This is one blade of a two-blade folding propeller on a survey drone. It turns counter-clockwise seen from above.

- Propeller: 533 mm in diameter, advancing 178 mm per turn, to match the motor.
- The blade turns on an upright post 7.9 mm in diameter, 20 mm from the motor's axis.
- Washers 17 mm across press on it from above and below. The room between them is 4.4 mm.
- Speed: 3,600 rpm in hover, 5,400 at most. Thrust to design for: 25 N per blade.
- It must fold by hand through at least 90° each way.
- Crews replace blades singly, so weights must repeat from piece to piece.
- Outdoors, -10 to 40 °C; 1,200 a year.

Repeatable weight and a twisted shape at 1,200 a year point to moulding. Nylon with 30 % glass gives stiffness and toughness, and the mould parts along the camber line.

The root is a flat round eye, 20 mm across and 4.4 mm thick, with an 8.1 mm hole. I estimate mass times radius at 0.00354 kg·m, so at 5,400 rpm (565 rad/s) the blade pulls about 1.13 kN. Beside the hole 11.9 x 4.4 mm remains, which gives 22 MPa.

The chord grows to 49 mm, 80 mm from the pivot, and falls to 11 mm at the tip. Thickness drops from 4.4 to 1.2 mm, which keeps mass inboard. The angle follows the 178 mm advance: 15.8° at the widest chord and 6° at the tip. Edges are 0.8 mm thick so that they fill. Bending stiffness in flight is still to be tested.

The model, in CadQuery:

```python
"""Blade CCW."""

import math
import cadquery as cq

PROP_D, PROP_PITCH, BLADE_PIVOT = 533, 178, 20
BLADE_EYE, BLADE_T, BLADE_EDGE, BLADE_ROOT = 20, 4.4, 0.8, 11
BLADE_POST = 7.9
BLADE_ROWS = [(BLADE_ROOT, 20, 4.4, 0), (24, 23, 4.4, 0.3), (40, 33, 4.3, 0.75), (58, 44, 4.1, 0.97), (80, 49, 3.8, 1), (105, 47, 3.4, 1), (130, 43, 3.1, 1),
              (155, 39, 2.8, 1), (180, 34, 2.4, 1), (202, 29, 2.1, 1), (220, 24, 1.8, 1), (235, 19, 1.5, 1), (PROP_D / 2 - BLADE_PIVOT, 11, 1.2, 1)]
BLADE_SHARES = (0, 0.06, 0.16, 0.3, 0.5, 0.75, 1)


def blade_line(row, share, face, hand):
    """A point of a blade's section: share runs from the leading edge (0) to the trailing edge (1); face 1 is the back, -1 the belly, 0 between."""
    x, chord, thick, twist = row
    slope = twist * math.atan(PROP_PITCH / (2 * math.pi * (x + BLADE_PIVOT)))
    along = chord * (0.5 - 0.12 * twist - share)
    s = min(max(share, 0), 1)
    foil = BLADE_EDGE + (thick - BLADE_EDGE) * 3.4 * s ** 0.75 * (1 - s) ** 1.05
    full = max(1 - 2 * twist, 0)
    height = along * math.sin(slope) + 0.14 * twist * chord * share * (1 - share) + face * (full * thick + (1 - full) * foil) / 2
    return x, hand * along * math.cos(slope), height


hand = 1

sections = []
for row in BLADE_ROWS:
    back, belly = ([cq.Vector(*blade_line(row, s, face, hand)) for s in BLADE_SHARES] for face in (1, -1))
    sections.append(cq.Wire.assembleEdges([
        cq.Edge.makeSpline(back, parameters=list(BLADE_SHARES)),
        cq.Edge.makeLine(back[-1], belly[-1]),
        cq.Edge.makeSpline(belly, parameters=list(BLADE_SHARES)),
        cq.Edge.makeLine(belly[0], back[0]),
    ]))
wing = cq.Workplane(obj=cq.Solid.makeLoft(sections))

eye = (
    cq.Workplane("XY")
    .moveTo(0, -BLADE_EYE / 2)
    .lineTo(BLADE_ROOT, -BLADE_EYE / 2)
    .lineTo(BLADE_ROOT, BLADE_EYE / 2)
    .lineTo(0, BLADE_EYE / 2)
    .threePointArc((-BLADE_EYE / 2, 0), (0, -BLADE_EYE / 2))
    .close()
    .moveTo(0, 0)
    .circle(BLADE_POST / 2 + 0.1)
    .extrude(BLADE_T / 2, both=True)
)

result = wing.union(eye)
```
